We need a spacer that ties the two deck plates of a drone's frame together at tail, middle and front: three per machine, 6,000 a year, preferably one piece for all three places.

The plates are 52 mm apart. Measured from the rail's middle and its outer face, both plates have M4 screw holes at ±30 and ±72 mm along it, 9 mm in from the face. The lower plate also has holes for 3 mm locating pegs at ±52 on the same line. Corner posts leave 170 mm of length.

At the front, cables pass through at -50, 0 and +50, at mid-height, in grommets for 16 mm holes. At the tail, a lamp is held by M3 clinch nuts (4.2 mm holes) at ±20, also at mid-height. Each screw is tightened to about 2.5 kN. Spray and wash water reach it.

One channel section does all three jobs, so I extrude it in 6063-T6 and saw it to 166 mm. That leaves 2 mm to the post at each end.

The channel is 52 mm high and 16 mm deep. Its web is only 2.5 mm, because it just spaces the plates and holds grommets and nuts. The flanges are 5 mm, because the screws thread straight into them: that is seven turns of M4. At 2.5 kN the thread shears at about 2,500 / (π × 4 × 5 × 0.75) = 53 MPa, which 6063-T6 takes. No loose nuts are needed inside the frame.

Every rail gets the full hole pattern: four screw lines, two peg holes bored 0.02 mm under the peg for a press fit, three cable ports and two nut holes. Some stay unused in each place, but the crew cannot fit the wrong rail. The open side lets a hand or a cable in before the frame is closed.

CAD program (build123d, mm):

```python
"""Cross rail."""

from build123d import *

CLINCH_HOLE = {3: 4.2, 4: 5.4}
DOWEL_PRESS = 0.02
PEG_D = 3
BAY_H = 52
RAIL_W = 16
RAIL_WEB = 2.5
RAIL_FLANGE = 5
RAIL_LINE = 9
CROSS_PEGS = (-52, 52)
RAIL_PORT = (44, 28)
RAIL_PORT_R = 7
CROSS_L, CROSS_SCREWS, CROSS_SPARES = 166, (-72, 72), (-30, 30)
CROSS_PORTS = (-50, 0, 50)
CROSS_PORT_D = 16
TAIL_LAMP_SCREWS = (-20, 20)


def rail_section():
    """The extruded channel: the web's outer face on the first axis's zero, the flanges toward +."""
    h = BAY_H / 2
    with BuildSketch() as section:
        Polygon((0, -h), (RAIL_W, -h), (RAIL_W, RAIL_FLANGE - h), (RAIL_WEB, RAIL_FLANGE - h), (RAIL_WEB, h - RAIL_FLANGE), (RAIL_W, h - RAIL_FLANGE), (RAIL_W, h), (0, h), align=None)
        fillet([v for v in section.vertices() if v.X == RAIL_WEB], 2)
        fillet([v for v in section.vertices() if v.X in (0, RAIL_W)], 0.5)
    return section.sketch


def rounded(size, radius, grow=0.0):
    with BuildSketch() as outline:
        RectangleRounded(size[0] + 2 * grow, size[1] + 2 * grow, radius + grow)
    return outline.sketch


def make_rail(ends, screws, pegs, web_holes, ports=()):
    with BuildPart() as rail:
        extrude(Plane.YZ.offset(ends[0]) * rail_section(), amount=ends[1] - ends[0], dir=(1, 0, 0))
        with Locations(*[(x, RAIL_LINE) for x in screws]):
            Hole(2)  # M4 through both flanges
        with Locations(*[(x, RAIL_LINE) for x in pegs]):
            Hole((PEG_D - DOWEL_PRESS) / 2)
        for x, d in web_holes:
            with Locations(Plane.XZ * Pos(x, 0)):
                Hole(d / 2)
        for x in ports:
            extrude(Plane.XZ * Pos(x, 0) * rounded(RAIL_PORT, RAIL_PORT_R), amount=RAIL_W, both=True, mode=Mode.SUBTRACT)
    return rail.part


CROSS_RAIL = ((-CROSS_L / 2, CROSS_L / 2), CROSS_SCREWS + CROSS_SPARES, CROSS_PEGS, [(x, CROSS_PORT_D) for x in CROSS_PORTS] + [(x, CLINCH_HOLE[3]) for x in TAIL_LAMP_SCREWS])

result = make_rail(*CROSS_RAIL)
```
